Please design the side wall of a grapple's outer tine. The tine is a hollow box 48 mm wide with two of these walls, closed along the edges by strips that will follow your profile, and by a solid tip.

Take the jaw's pivot as origin, x toward the tip when open, y up. The wall threads onto two as-rolled cross tubes: 90 mm diameter at (159, 33) and 80 mm at (270, −26). The tip ends at about (532, −587). The tine must curve so that it closes under a load. At worst, jammed and prised, one tine takes 51 kN at its tip, square to the line from the pivot. It scrapes through stone and scrap, and mass at the end of a crane is expensive. Quantity: 600 a year.

Both walls together carry the tine's shear and much of its bending, and both get scraped, so I use wear plate, 450 HB, laser cut and welded in with preheat. Depth gives strength more cheaply than thickness: the plate is only 4 mm.

The back is an arc of R450 and the belly one of R373 from a lower centre, so the tine tapers from about 138 mm deep beside the 80 mm tube to 53 mm where the solid tip begins. With 5 mm strips on the edges, 51 kN on one tine bends the deep section with 28.3 kNm, about 550 MPa.

The tube holes are 1.6 mm over the tubes, since these come as rolled and the plate has to slide along them; the weld takes up the play. Around the 90 mm tube the outline swells to R87, which leaves at least 20 mm of plate outside the hole.

The model, in FreeCAD:

```python
"""Outer cheek. The strap ends before it."""

import FreeCAD as App
import Part
from FreeCAD import Vector
from math import acos, atan2, cos, degrees, dist, radians, sin

BIG_TUBE, SMALL_TUBE = (159, 33, 45), (270, -26, 40)
WELD_GAP = 0.15  # where a piece is laid against another
TUBE_PLAY = 1.6  # on a tube's diameter and the strap's thickness, which are as rolled; a plate hangs on them, so the play lies underneath
NOSE, BACK, BELLY = (163, 12, 87), (139, -388, 450), (160, -462, -373)
HEEL, HOLLOW = (155, -68, 20), (40, -90, -95)
TIP_BACK, TIP_BELLY, TIP_POINT = -25, 163, [(537, -587), (526, -586)]  # headings of the outward normal at the tip
SKIN_T = 4


def on(circle, heading, inset=0):
    x, y, r = circle[:3]
    return x + (r - inset) * cos(radians(heading)), y + (r - inset) * sin(radians(heading))


def heading(a, b):
    return degrees(atan2(b[1] - a[1], b[0] - a[0]))


def tangent(a, b):
    """Heading of the outward normal of the straight from circle a to circle b."""
    return heading(a, b) + degrees(acos((a[2] - b[2]) / dist(a[:2], b[:2])))


def crossing(a, b, side):
    """Heading, from the centre of circle a, of one of the points where circle b cuts it."""
    span = dist(a[:2], b[:2])
    return heading(a, b) + side * degrees(acos((a[2] ** 2 + span**2 - b[2] ** 2) / (2 * abs(a[2]) * span)))


def belt(*circles, first, last):
    """The turns of a belt laid round circles, open between two headings."""
    normals = [tangent(a, b) for a, b in zip(circles, circles[1:])]
    return [(*circle, a, b) for circle, a, b in zip(circles, [first, *normals], [*normals, last])]


def swing(turn):
    """Degrees through which the normal swings in a turn: negative round a convex one."""
    _, _, r, a, b = turn
    return -((a - b) % 360) if r > 0 else (b - a) % 360


def outline(*items):
    """A face through corners and turns, joined by straights."""
    ends = [(item, item) if len(item) == 2 else (on(item, item[3]), on(item, item[4])) for item in items]
    rim = []
    for item, (start, end), (following, _) in zip(items, ends, ends[1:] + ends[:1]):
        if dist(start, end) > 1e-6:
            middle = on(item, item[3] + swing(item) / 2)
            rim.append(Part.Arc(Vector(*start, 0), Vector(*middle, 0), Vector(*end, 0)).toShape())
        if dist(end, following) > 1e-6:
            rim.append(Part.LineSegment(Vector(*end, 0), Vector(*following, 0)).toShape())
    return Part.Face(Part.Wire(rim))


def tube_hole(tube):
    return (*on((*tube[:2], TUBE_PLAY / 2 - WELD_GAP), STRAP_SIDE), tube[2] + TUBE_PLAY / 2)


STRAP_SIDE = tangent(SMALL_TUBE, BIG_TUBE) % 360
NOSE_START, HOLLOW_END = crossing(NOSE, HOLLOW, -1), crossing(HOLLOW, NOSE, 1) + 180

part = outline(
    *belt(NOSE, BACK, first=NOSE_START, last=TIP_BACK),
    *TIP_POINT,
    *belt(BELLY, HEEL, HOLLOW, first=TIP_BELLY, last=HOLLOW_END),
).extrude(Vector(0, 0, SKIN_T))

for tube in (BIG_TUBE, SMALL_TUBE):
    x, y, r = tube_hole(tube)
    part = part.cut(Part.makeCylinder(r, SKIN_T, Vector(x, y, 0)))

result = part
Part.show(result)
```
